- The hand hold at the end of a long bender lever.
- Fits the open end of a 22 mm steel tube, zinc-plated. It must stay on when the user pulls along the tube to lengthen the lever.
- The user pulls sideways with up to 400 N, with one hand, bare or gloved, often oily.
- Nothing else stands near it, so room isn't limited.
- Indoor workshop with cutting oil and steel dust.
- 3,000 a year; the budget allows one simple dedicated tool.

Oil rules out ordinary soft rubber, so the grip is moulded in NBR. A mandrel forms the bore and is drawn out at the mouth.

The bore is 21 mm for a 22 mm tube. The 5% stretch holds the grip on without glue. A 4 mm end wall stops it at the tube's end and has a 7 mm hole in it.

At 96 mm long it takes the width of a hand. The barrel swells to 31 mm in the middle and flares again at the outer end, which keeps an oily hand from sliding off. Four rows of 17 small notches and four lengthwise flutes add bite. They stop at 13.8 mm radius, leaving 3.3 mm of rubber over the bore, and are shallow enough to strip from the mould.

CAD program (CadQuery, mm):

```python
"""Grip. Along x from the mouth: a barrel with four rows of notches, and a flute between each two."""

import math
import cadquery as cq

HANDLE_D = 22
GRIP_L, GRIP_END, GRIP_HOLE = 96, 4, 7
GRIP_BORE = HANDLE_D - 1  # stretched over the handle
GRIP_MOUTH, GRIP_BELLY, GRIP_NECK, GRIP_FLARE = (6, 13), (43, 15.5), (80, 13.3), (93, 14.8)  # (along, radius)
GRIP_RINGS, GRIP_RING_R = (2.5, 5), 0.3
NOTCHES, NOTCH_PITCH, NOTCH_W, NOTCH_FLOOR = 17, 3.3, 2, 13.8
FLUTE_L, FLUTE_FLOOR = 72, 13.8


def polar(r, angle):
    return r * math.cos(math.radians(angle)), r * math.sin(math.radians(angle))


belly, floor = GRIP_BELLY[0], GRIP_L - GRIP_END

# The flare's arc leaves the neck parallel to the axis
run, rise = GRIP_FLARE[0] - GRIP_NECK[0], GRIP_FLARE[1] - GRIP_NECK[1]
flare_r = (run**2 + rise**2) / (2 * rise)
mid_x, mid_y = polar(flare_r, math.degrees(math.asin(run / flare_r)) / 2 - 90)
flare_mid = (GRIP_NECK[0] + mid_x, GRIP_NECK[1] + flare_r + mid_y)

grip = (
    cq.Workplane("XY")
    .moveTo(0, GRIP_BORE / 2)
    .lineTo(0, GRIP_MOUTH[1])
    .lineTo(*GRIP_MOUTH)
    .threePointArc(GRIP_BELLY, GRIP_NECK)
    .threePointArc(flare_mid, GRIP_FLARE)
    .lineTo(GRIP_L - GRIP_END / 2, GRIP_FLARE[1])
    .tangentArcPoint((GRIP_L, GRIP_FLARE[1] - GRIP_END / 2), relative=False)
    .lineTo(GRIP_L, GRIP_HOLE / 2)
    .lineTo(floor, GRIP_HOLE / 2)
    .lineTo(floor, GRIP_BORE / 2)
    .close()
    .revolve(360, (0, 0, 0), (1, 0, 0))
)
rings = (
    cq.Workplane("XY")
    .pushPoints([(x, GRIP_MOUTH[1]) for x in GRIP_RINGS])
    .circle(GRIP_RING_R)
    .revolve(360, (0, 0, 0), (1, 0, 0))
)
grip = grip.cut(rings)

notch = (
    cq.Workplane("XY")
    .polyline([(0, 0), (NOTCH_W / 2, NOTCH_W), (-NOTCH_W / 2, NOTCH_W)])
    .close()
    .extrude(HANDLE_D / 2, both=True)
    .val()
)
notches = (
    cq.Workplane("XY", origin=(belly, NOTCH_FLOOR, 0))
    .rarray(NOTCH_PITCH, 1, NOTCHES, 1)
    .eachpoint(lambda loc: notch.moved(loc), useLocalCoordinates=True)
)
flute = (
    cq.Workplane("XY")
    .box(FLUTE_L, GRIP_END, GRIP_END, centered=(True, False, False))
    .translate((belly, *polar(FLUTE_FLOOR, 45)))
)
for turn in range(0, 360, 90):
    grip = grip.cut(notches.rotate((0, 0, 0), (1, 0, 0), turn))
    grip = grip.cut(flute.rotate((0, 0, 0), (1, 0, 0), turn))

result = grip
```
